Contact insert of a 400 V, 16 A plug. Depths in mm from its mouth; angles clockwise from the top, seen from the rear.
- Socket: 56.1 outside for 7.5, 48.8 ± 0.4 inside, 37 deep; key 6 wide to radius 32 at 180°.
- Five pins, 72° apart on a 26.5 circle, earth at 180°. Shoulders at 50; behind, terminals 7 × 11.5 (earth 9 × 17.5); ahead, necks 6 × 2.6 (7.2), then seats 6.8 (8).
- M3 screws with 5.6 heads, 7.5 behind the shoulders (earth also 13.5), captive, reached from above by a 6 mm driver.
- Housing from 38.5: bore 56.8; windows at 43.5–48 and 3–23°, 89–127°, 233–249°, entered 40° clockwise.
- O-ring 44 × 2 at 51.9, inside a 48.6 bore.
- Latch, rear face at 47.7: foot at radius 23.8–26.7, 238–251°; strut, 6.5 wide, swings at 251–296°; barb, 2.5 wide, to radius 27.2 at 219–223°.
- 150 N on one pin; 150 N withdrawal.
- Clearance 5.5, creepage 6.3.
- 500,000 a year.

Live pins sit directly in this part, so it is flame-retardant PA6, injection moulded along the axis with slides round the outside. The usual draft of 0.6° would take the shroud's bore from 48.4 to 49.2 mm, which uses up the whole tolerance and leaves nothing for variation in shrinkage. The bore therefore has half of it, 0.3°, and runs from 48.6 to 49.0 mm, with 0.2 mm to spare at each end. Its core is polished lengthwise, so that the shroud still comes off it cleanly.

Each pin enters from the rear. A hook 2.5 mm long snaps into its neck and holds it against a push; 150 N on about 3.8 mm² is 39 MPa, which needs a test. The boss is slit for 9.5 mm so that the hook can spring over the seat.

A keyhole-shaped tower surrounds each terminal. Its walls part the poles, its channel guides the screw, and nibs 5.1 mm apart stop the 5.6 mm head. A 6.5 mm way between the upper two towers lets the driver reach the earth screws.

Three ramped lugs on the spigot lock in the housing's windows. The O-ring's groove is 2.7 mm wide and leaves the cord 1.5 mm of height, a squeeze of a quarter.

The part in CadQuery (millimetres):

```python
"""Front body."""

import cadquery as cq
from math import cos, radians, sin, tan

DRAFT = 0.6
SLOPE = tan(radians(DRAFT))
PLAY = 0.2
WALL = 2.5
MARK = 0.2  # height of the moulded alignment arrows
BAND_R, BAND_L = 56.1 / 2, 7.5
BORE_R, SHROUD_L = 48.8 / 2, 37
SHROUD_R = 27
KEY_W, KEY_R = 6, 32
PIN_CIRCLE_R = 26.5 / 2
FLANGE_R, FLANGE_AT, JOINT_AT = 31, 36, 38.5
TAB_W, TAB_R = 7, 34.5
PANEL_AT, PANEL_L, PANEL_W, PANEL_DEPTH = 19.5, 21, 29, 0.5
ARROW_AT, ARROW_L, ARROW_W, ARROW_LINE = 26, 6.5, 8, 1
FLOOR_AT = SHROUD_L + WALL
SPIGOT_R, SPIGOT_IN_R, SPIGOT_END = 28.2, 26.5, 49
STEP_R, STEP_AT, LIP_R, LIP_IN_R = 23.7, 50.5, 22.8, 21.5  # inner wall, with the floor of the O-ring's groove
BEAD_R, BEAD_AT, LIP_END, BEAD_FLAT = 23.6, 53.2, 54.2, 21.5  # the groove's rear wall, open at top and bottom for the mould's core
RIM_TAPER = 0.2  # draft of these walls
SEAT_AT, TOWER_WALL, TOWER_OVER = 50, 1, 1.5
HOOK_L, SLIT_SHARE, SLIT_L = 2.5, 0.6, 9.5  # each boss is slit by a share of the pin's seat, so that its hook can spring over it
HOOK_LEAD, HOOK_RUN_OUT = 0.3, 0.3  # the hook runs out toward the slit
GAP_AT, GAP_W, GAP_L = 4.2, 2, 7  # channels that join the inner wall are parted from their boss, which must spring
CHANNEL_W, CHANNEL_L, NIB_AT, NIB_GAP = 6, 10.3, 9.4, 5.1  # the nibs keep the screws captive
DRIVER_D = 6.5  # an insulated screwdriver passes between the towers to the earth screws
PHASE = dict(d=5, length=49, neck_d=6, seat_d=6.8, terminal_d=7, terminal_l=11.5, bore_l=11, screws=[7.5])
EARTH = dict(d=7, length=50, neck_d=7.2, seat_d=8, terminal_d=9, terminal_l=17.5, bore_l=14, screws=[7.5, 13.5])
SEAT_END = SEAT_AT - SHROUD_L
SEAT_CHAMFER = 1.5
PRESS = 0.1
STRAIGHT_AT, SEAT_TAPER = 8.7, 0.06  # behind its straight part, the seat follows the hole's draft
POLES = {"PE": (EARTH, 180, 0), "L1": (PHASE, -108, -18), "L2": (PHASE, -36, 0), "L3": (PHASE, 36, 0), "N": (PHASE, 108, 18)}
TWIST = 40
WINDOW_AT = 5
LUG_R, LUG_END, RAMP_L, RAMP_H = 29.8, 9, 2, 0.6
TOP_LUG, NEAR_LUG, FAR_LUG = (-1.6, -10.5), (-2, -17), (-17.9, -11.5)  # leading end, trailing end
LATCH_AT = JOINT_AT + LUG_END + PLAY
STRUT_W = 6.5
TONGUE = -64
ROOT = -109
HEEL = -112.5
BARB_L = 2.5
BARB_WINDOW = (-21.5, -19.1)  # z


def polar(r, angle):
    """(y, z) of a point round the axis."""
    return -r * sin(radians(angle)), r * cos(radians(angle))


def outline(*corners, plane="XZ"):
    """A closed sketch through corners (u, v) or (u, v, radius)."""
    points = [corner[:2] for corner in corners]
    sketch = cq.Sketch().polygon(points + points[:1])
    for u, v, *radius in corners:
        if radius:
            sketch = sketch.vertices(cq.NearestToPointSelector((u, v, 0))).fillet(*radius).reset()
    return cq.Workplane(plane).placeSketch(sketch)


def sector(front, back, inner, outer, start=0, end=360):
    """Part of a ring about the axis, between two depths and two angles."""
    face = outline((-front, inner), (-front, outer), (-back, outer), (-back, inner))
    return face.revolve(end - start, (0, 0, 0), (1, 0, 0)).rotate((0, 0, 0), (1, 0, 0), start)


def mark(radius, angle, *corners, line=0):
    """A raised figure that follows a round wall; with a line's width, only its outline."""
    part = cq.Workplane("XY").polyline(corners).close().extrude(radius + 1)
    if line:
        part = part.cut(cq.Workplane("XY").polyline(corners).close().offset2D(-line).extrude(radius + 1))
    return part.intersect(sector(0, 40, radius - 1, radius + MARK)).rotate((0, 0, 0), (1, 0, 0), angle)


def pole_place(angle, lean):
    """Where a pin's shoulder sits in the front body: z toward its tip, x toward its screws."""
    return cq.Plane((-SEAT_AT, *polar(PIN_CIRCLE_R, angle)), (0, *polar(1, lean)), (1, 0, 0)).location


def tower(pin, parted):
    """Keyhole wall round a terminal, on the slit boss that takes the pin. Its channel ends in two nibs over the screw's head."""
    floor, room, high = SEAT_AT - FLOOR_AT, (pin["terminal_d"] + PLAY) / 2, pin["terminal_l"] + TOWER_OVER
    top, flare = cq.Workplane("XY", origin=(0, 0, -high)), SLOPE * high
    rise, boss = SLOPE * (high - pin["screws"][0]), room + TOWER_WALL
    spread = SLOPE * (high + floor)  # growth of the outer walls from the top to the floor
    part = top.circle(boss + flare).extrude(high + floor, taper=-DRAFT)
    part = part.union(
        cq.Workplane("XY", origin=(CHANNEL_L / 2, 0, floor))
        .rect(CHANNEL_L + 2 * spread, CHANNEL_W + 2 * (TOWER_WALL + flare + spread))
        .extrude(-(high + floor), taper=DRAFT)
    )
    part = part.cut(top.circle(room + flare).extrude(high, taper=DRAFT))
    for start, end, width, depth in ((0, NIB_AT + rise, CHANNEL_W + 2 * flare, high),  # channel
                                     (boss, NIB_AT + rise, CHANNEL_W + 2 * flare, high + floor),
                                     (boss + 1, CHANNEL_L + 1, NIB_GAP + 2 * rise, high + floor)):  # between the nibs
        part = part.cut(top.moveTo((start + end) / 2, 0).rect(end - start, width).extrude(depth, taper=DRAFT))
    half = SLIT_SHARE * pin["seat_d"] / 2
    root = half - SLOPE * SLIT_L
    slit = outline((half + flare, -high), (root, SLIT_L, root - 0.1), (-root, SLIT_L, root - 0.1), (-half - flare, -high), plane="YZ")
    part = part.cut(slit.extrude(boss + 1))
    if parted:
        part = part.cut(top.moveTo(GAP_AT + GAP_W / 2, 0).rect(GAP_W, 2 * CHANNEL_W).extrude(high + GAP_L, taper=DRAFT))
    return part


def pin_hole(pin):
    """A hook with a lead-in, which snaps into the pin's neck, and the tight seat in front of it."""
    hook, tight = pin["neck_d"] / 2, (pin["seat_d"] - PRESS) / 2
    hole = outline((0, 0), (hook + HOOK_LEAD / 2, 0), (hook, HOOK_LEAD), (hook, HOOK_L), (tight - SEAT_TAPER, HOOK_L),
                   (tight, STRAIGHT_AT), (tight, SEAT_END - SEAT_CHAMFER), (tight + 0.1, SEAT_END), (0, SEAT_END))
    hole = hole.revolve(360, (0, 0, 0), (0, 1, 0))
    return hole.union(cq.Workplane("XY", origin=(HOOK_RUN_OUT, 0, 0)).circle(hook).extrude(HOOK_L))


def lug(plane, way, lead, trail):
    """A twist-lock lug with a ramp at its leading end."""
    front, back = -JOINT_AT - WINDOW_AT - PLAY / 2, -JOINT_AT - LUG_END
    ramp = lead + (RAMP_L if trail > lead else -RAMP_L)
    side = outline((front - RAMP_H, lead), (front, ramp), (front, trail, 0.8), (back, trail, 0.5), (back, lead, 0.5), plane=plane)
    return side.extrude(way * LUG_R).intersect(sector(JOINT_AT, SPIGOT_END, SPIGOT_R - 1, LUG_R))


def make_front_body():
    bore = tan(radians(DRAFT / 2)) * SHROUD_L / 2  # half the usual draft, to leave some of the tolerance for shrinkage

    towers = cq.Workplane("XY")
    for name, (pin, angle, lean) in POLES.items():
        towers = towers.union(tower(pin, parted=name in ("L2", "L3")).val().moved(pole_place(angle, lean)))
    towers = towers.intersect(
        outline((0, 0), (0, LIP_R - 0.3), (-BEAD_AT - 0.3, LIP_R - 0.3), (-BEAD_AT - 0.3, BEAD_R - 0.2), (-75, BEAD_R - 0.45), (-75, 0))
        .revolve(360, (0, 0, 0), (1, 0, 0))
    )
    way = DRIVER_D / 2 - SLOPE * (SEAT_AT + PHASE["screws"][0])  # between L2 and L3
    towers = towers.cut(
        outline((0, way), (0, -way), (-75, -way - SLOPE * 75), (-75, way + SLOPE * 75), plane="XY").extrude(LIP_R)
    )

    bead = (
        outline((-BEAD_AT, LIP_R - 0.1), (-BEAD_AT - 0.1, BEAD_R, 0.2), (-LIP_END, BEAD_R, 0.3), (-LIP_END, LIP_R - 0.1))
        .revolve(360, (0, 0, 0), (1, 0, 0))
        .intersect(cq.Workplane("XY").box(200, 200, 2 * BEAD_FLAT))
    )

    panel = (
        cq.Workplane("XZ", origin=(-PANEL_AT, 0, 0))
        .rect(PANEL_L, PANEL_W)
        .extrude(BAND_R + 1)
        .edges("|Y")
        .fillet(2.5)
        .intersect(sector(0, FLANGE_AT, SHROUD_R - PANEL_DEPTH, BAND_R))
    )

    body = outline(
        (-SHROUD_L, 0), (-SHROUD_L, BORE_R - bore, 0.5), (0, BORE_R + bore, 0.4),  # floor and bore
        (0, BAND_R, 0.5), (-BAND_L, BAND_R, 1), (-BAND_L - 1.3, SHROUD_R),  # mouth band
        (-FLANGE_AT + 0.2, SHROUD_R, 2.5), (-FLANGE_AT, FLANGE_R, 0.5), (-JOINT_AT, FLANGE_R, 0.3),  # flange
        (-JOINT_AT, SPIGOT_R), (-SPIGOT_END, SPIGOT_R, 0.5), (-SPIGOT_END, SPIGOT_IN_R + RIM_TAPER), (-FLOOR_AT, SPIGOT_IN_R),
        (-FLOOR_AT, STEP_R + RIM_TAPER), (-STEP_AT, STEP_R), (-STEP_AT, LIP_R), (-LIP_END, LIP_R - RIM_TAPER / 5),  # O-ring's groove
        (-LIP_END, LIP_IN_R), (-FLOOR_AT, LIP_IN_R - RIM_TAPER), (-FLOOR_AT, 0)).revolve(360, (0, 0, 0), (1, 0, 0))
    body = body.union(bead)

    # Key at the mouth, and the tab in line with it on the flange
    for at, length, width, reach in ((0, BAND_L, KEY_W, KEY_R), (FLANGE_AT, JOINT_AT - FLANGE_AT, TAB_W, TAB_R)):
        body = body.union(
            cq.Workplane("YZ", origin=(-at, 0, 0))
            .moveTo(-width / 2, 1 - SHROUD_R)
            .lineTo(-width / 2, width / 2 - reach)
            .threePointArc((0, -reach), (width / 2, width / 2 - reach))
            .lineTo(width / 2, 1 - SHROUD_R)
            .close()
            .extrude(-length)
        )
    body = body.cut(  # the key is cored from the far side
        cq.Workplane("ZX", origin=(-BAND_L / 2, 0, KEY_W / 2 - KEY_R))
        .slot2D(BAND_L - 4, 1.5, 90)
        .workplane(offset=KEY_W)
        .slot2D(BAND_L - 4 + 2 * SLOPE * KEY_W, 1.5 + 2 * SLOPE * KEY_W, 90)
        .loft()
    )
    body = body.cut(panel)  # rating panel
    for angle, line in ((TWIST / 2, 0), (-TWIST / 2, ARROW_LINE)):  # a full arrow for shut, a hollow one for open
        body = body.union(
            mark(SHROUD_R, angle, (-ARROW_AT, ARROW_W / 2), (-ARROW_AT - ARROW_L, 0), (-ARROW_AT, -ARROW_W / 2), line=line)
        )
    body = body.union(lug("XY", 1, *TOP_LUG))
    body = body.union(lug("XZ", 1, *NEAR_LUG))
    body = body.union(lug("XZ", -1, *FAR_LUG))

    # For the latch: a rib beside its foot, the notch in which it swings, a window for its barb
    body = body.union(sector(FLOOR_AT, LATCH_AT - STRUT_W - PLAY, STEP_R - 0.5, SPIGOT_IN_R + 0.5, ROOT + 0.3, ROOT + 3))
    body = body.cut(sector(LATCH_AT - STRUT_W - PLAY, LIP_END, STEP_R + 1, LUG_R, HEEL, TONGUE + 3.5))
    spread = SPIGOT_R * tan(radians(DRAFT / 3))
    barb = (
        cq.Workplane("XZ", origin=(-LATCH_AT + BARB_L / 2, SPIGOT_R, sum(BARB_WINDOW) / 2))
        .rect(BARB_L + PLAY + 2 * spread, BARB_WINDOW[1] - BARB_WINDOW[0] + 2 * spread)
        .extrude(SPIGOT_R, taper=DRAFT / 3)
    )
    body = body.cut(barb.intersect(sector(JOINT_AT, SPIGOT_END, STEP_R + 1, LUG_R)))

    body = body.union(towers)
    for pin, angle, lean in POLES.values():
        body = body.cut(pin_hole(pin).val().moved(pole_place(angle, lean)))
    return body


result = make_front_body()
```
